Under the end apron of a period oak table, a shaped wing must carry the curve of the leg's knee into the straight apron. It bears none of the table's load, only knocks. Measure from the point where the leg, the apron's lower edge and its outer face meet.

- The apron is 19 mm thick and 188 mm long between the legs. A second wing comes from the other leg, and the two must not touch.
- The leg stands at the apron's right end, seen from the front. Its side face is flat and upright. Its knee swells from flush with the apron to about 20 mm proud, 52 mm lower.
- An 8 x 40 mm dowel from the leg enters 9 mm below the apron and 10.5 mm behind its outer face, half its length in each piece.
- The wing is seen from the front and matches stained oak.
- 800 a year of this hand.

The wing is 86 mm long, so two of them leave a 16 mm gap in the middle of the apron. Against the leg it is 52 mm deep, the height over which the knee swells.

Its front outline is an ogee: a hollow of 28 mm radius rises from a 34 mm wide heel, then turns into a rounded shoulder that ends at the apron. The face curves from flush with the apron to 20 mm proud, and is sanded to the knee.

It is routed from thick oak, since the lower edge is 39 mm through. Back, top and leg end stay flat: the back is the datum, and the other two are glue faces. The dowel hole is 21 mm deep and lies within the full-depth heel. The dowel locates the wing while the glue sets.

The part in CadQuery (millimetres):

```python
"""Right knee block. Its origin where leg and apron meet; it runs along +x."""

import cadquery as cq

APRON, END_DEPTH = 19, 61
DOWEL = 8
DOWEL_DEPTH = 21
DOWEL_SPOTS = [(10.5, 14), (8.5, 44), (10.5, 70)]  # from the apron's outer face and top edge: the upper two join apron and leg, the lowest holds the knee block
DRILL_POINT = 0.3  # of the diameter, at 118 degrees
WING_LENGTH, WING_DEPTH, WING_HEEL, WING_WAIST, WING_HOLLOW_R = 86, 52, 34, (54, -31), 28
WING_FACE = [(0, 0), (17.5, -26), (20, -WING_DEPTH)]
WING_DOWEL = (0, -DOWEL_SPOTS[2][0], END_DEPTH - DOWEL_SPOTS[2][1])


def bore(place, d, depth):
    """Blind hole along +x with the drill's point, from just outside its mouth."""
    return (
        cq.Workplane("XY", origin=place)
        .polyline([(depth + DRILL_POINT * d, 0), (depth, d / 2), (-d / 2, d / 2), (-d / 2, 0)])
        .close()
        .revolve(360, (0, 0, 0), (1, 0, 0))
    )


wing_outline = (
    cq.Workplane("XZ")
    .moveTo(WING_HEEL, -WING_DEPTH)
    .radiusArc(WING_WAIST, WING_HOLLOW_R)
    .tangentArcPoint((WING_LENGTH, 0), relative=False)
    .lineTo(0, 0)
    .lineTo(0, -WING_DEPTH)
    .close()
    .extrude(2 * APRON, both=True)
)

block = (
    cq.Workplane("YZ")
    .moveTo(*WING_FACE[0])
    .threePointArc(WING_FACE[1], WING_FACE[2])
    .lineTo(-APRON, -WING_DEPTH)
    .lineTo(-APRON, 0)
    .close()
    .extrude(WING_LENGTH)
    .intersect(wing_outline)
    .cut(bore(WING_DOWEL, DOWEL, DOWEL_DEPTH))
)

result = block
```
